- Use: closes the service opening in the back of a robot's lower arm, behind which two motors' plugs lie.
- Datum: the shoulder axis at mid-width; y left, z up the arm.
- Opening: 56 mm wide and 88 mm high, centred on y = −16, z = 128.
- Round it: a flat milled pad, 72 by 120 mm on the same centre, with M4 threads 22 mm to either side and 51 mm above and below.
- When the arm leans right back, a fixed lug passes close behind. Keep within 6 mm of the pad.
- It carries no load, but must stand a push by hand.
- Opened by trainees, so it should survive many removals and look like the painted arm.
- Ten a year.

Pad and opening are flat, so a flat plate closes them. It is laser cut from 3 mm sheet of 5052, tumbled to take off the sharp edges, and painted like the arm. A printed lid would need more thickness to feel as stiff, and room behind is short.

The plate is 70 by 114 mm with 6 mm corners, slightly smaller than the pad, so its edge never overhangs. It laps the opening by 7 mm at the sides and 13 mm above and below.

The threads lie above and below the opening, and the plate has a 4.5 mm hole over each, 6 mm from its edge. Low button heads add 2.2 mm to the 3 mm plate. Together that is 5.2 mm, within the 6 mm allowed.

CAD program (CadQuery, mm):

```python
"""Waist hatch, drawn flat from the brief's datum: x here is the brief's y (left), y is its z (up the arm), and z is the thickness."""

import cadquery as cq

CLEAR = {2.5: 2.9, 3: 3.4, 4: 4.5, 5: 5.5, 6: 6.6, 8: 9, 10: 11, 12: 13.5}


def corners(dx, dy, x=0, y=0):
    return [(x + i * dx / 2, y + j * dy / 2) for i in (-1, 1) for j in (-1, 1)]


def plate(t, size, r, holes, at=(0, 0)):
    """A flat blank; holes are (diameter, points)."""
    blank = cq.Workplane("XY").center(*at).rect(*size).extrude(t).edges("|Z").fillet(r)
    for d, points in holes:
        blank = blank.cut(cq.Workplane("XY").pushPoints(points).circle(d / 2).extrude(t))
    return blank


HATCH_T = 3
WAIST_PAD = (-52, 20, 68, 188)
WAIST_HATCH_AT = (-16, 128)
WAIST_HATCH_SCREWS = corners(44, 102, *WAIST_HATCH_AT)

y0, y1, z0, z1 = WAIST_PAD
hatch = plate(HATCH_T, (y1 - y0 - 2, z1 - z0 - 6), 6, [(CLEAR[4], WAIST_HATCH_SCREWS)], WAIST_HATCH_AT)

result = hatch
```
